- Keeps a front wheel of a wrapping robot at its distance from the steering post; one on each side.
- Datum: the post's axis. The post is round, 50 mm across, and a fixed axle of 19.98 mm passes through it.
- The wheel's 6204 bearing begins 85 mm from the datum. Only its inner ring, up to 28.6 mm across, may be touched.
- A steel cheek stands between 27.6 and 33.6 mm from the datum, with a 30 mm hole round the axle.
- Side load: at most 1.5 kN along the axle, in fast bends.
- It doesn't turn. Floor dust and damp reach it.
- 600 a year.

From the post's side at 25 mm to the bearing at 85 mm leaves a length of 60 mm. The outside is 28 mm: it passes the cheek's 30 mm hole with 1 mm all round, and stays on the bearing's inner ring, clear of the shield.

The bore is 20.1 mm, so it slides onto the axle by hand. The section is 298 mm², and 1.5 kN puts only 5 MPa on it. Against the round post it bears only on two short lines, about 7 mm in all, and may bed in there slightly, which does no harm. So free-cutting steel is strong enough, and I turn it from 30 mm bar, with zinc against the damp. Small chamfers of 0.3 mm at the ends keep burrs off the bearing's face.

CAD program (build123d, mm):

```python
"""Wheel collar. z runs outward along the axle; z = 0 is the end against the post, 25 mm from the post's axis."""

from math import radians, sin, tan
from build123d import *

AXLE_D = 20
POST_D = 50
FRONT_WHEEL_V = 85


def outline(points, plane=Plane.XY):
    """A closed sketch through the corners; a third number rounds that corner."""
    ends, middles = [], []
    for before, corner, after in zip([points[-1], *points], points, [*points[1:], points[0]]):
        p, r = Vector(corner[:2]), corner[2] if len(corner) > 2 else 0
        a, b = (Vector(before[:2]) - p).normalized(), (Vector(after[:2]) - p).normalized()
        half = radians(a.get_angle(b)) / 2
        ends.append((p + a * (r / tan(half)), p + b * (r / tan(half))))
        middles.append(p + (a + b).normalized() * (r / sin(half) - r) if r else None)
    with BuildSketch(plane) as sketch:
        with BuildLine():
            for (start, end), middle, (onward, _) in zip(ends, middles, [*ends[1:], ends[0]]):
                if middle is not None:
                    ThreePointArc(start, middle, end)
                if (onward - end).length > 1e-6:
                    Line(end, onward)
        make_face()
    return sketch.sketch


def turned(points, mode=Mode.ADD):
    """Revolves (diameter, z) corners about z."""
    revolve(outline([(p[0] / 2, *p[1:]) for p in points], Plane.XZ), Axis.Z, mode=mode)


bore = AXLE_D + 0.1
outside = 28
length = FRONT_WHEEL_V - POST_D / 2

with BuildPart() as part:
    turned([(bore + 0.6, 0), (outside - 0.6, 0), (outside, 0.3), (outside, length - 0.3), (outside - 0.6, length), (bore + 0.6, length),
            (bore, length - 0.3), (bore, 0.3)])

result = part.part
```
